- Carries one end of a levelling rod on a crank in a robot arm's elbow, and is also the forearm's end stop.
- Datum: the crank's outer face, z 0, outward positive.
- Crank: aluminium, 3 mm thick, with a reamed hole of Ø5. An M3 × 5 screw with a 0.5 mm washer comes from behind.
- Forearm wall: an arc slot 8 mm wide, from z 0.6 to 4.2. Its ends strike this piece.
- Rod: 2 mm thick, from z 5.2 to 7.2. It turns on a shoulder screw with a Ø4 shoulder 2.4 mm long and an M3 thread 3 mm long, which seats at z 5.
- Normal load: about 7 N from the rod.
- Worst load, motor stalled on the stop: 132 N from the slot and 194 N from the rod.
- 300 a year, indoors.

The stalled motor sets the strength. The rod pulls 194 N at 6.2 mm from the crank's face, on the weakest section: a 5 mm spigot with a 3 mm thread through it. That is at most 194 × 6.2 / 10.8 = 111 MPa, which stainless steel 303 bears. It also turns well and needs no coating where the slot strikes it.

The post is 7 mm across and 5 mm long, with 0.5 mm a side in the slot. Its flat end is the seat for the rod's screw and keeps the rod at least 0.8 mm outside the slot.

The spigot is 5.02 mm, a light press in the crank. At 2.8 mm it is 0.2 mm shorter than the crank is thick, so the washer bears on the crank and the screw draws the post onto its shoulder. One M3 thread runs right through and serves both screws, whose ends stay 0.5 mm apart.

The model, in CadQuery:

```python
"""Crank post."""

import cadquery as cq

POST_D = 7
POST_SPIGOT_D = 5
POST_L = 5
POST_SPIGOT_L = 2.8
POST_TIGHT = 0.02

post = (
    cq.Workplane("XY")
    .circle(POST_D / 2)
    .extrude(POST_L)
    .faces(">Z")
    .edges()
    .chamfer(0.3)
    # pressed in, and drawn onto its shoulder by a screw
    .faces("<Z")
    .workplane()
    .circle((POST_SPIGOT_D + POST_TIGHT) / 2)
    .extrude(POST_SPIGOT_L)
    .faces("<Z")
    .edges()
    .chamfer(0.3)
    .faces(">Z")
    .workplane()
    .hole(3)  # M3
)

result = post
```
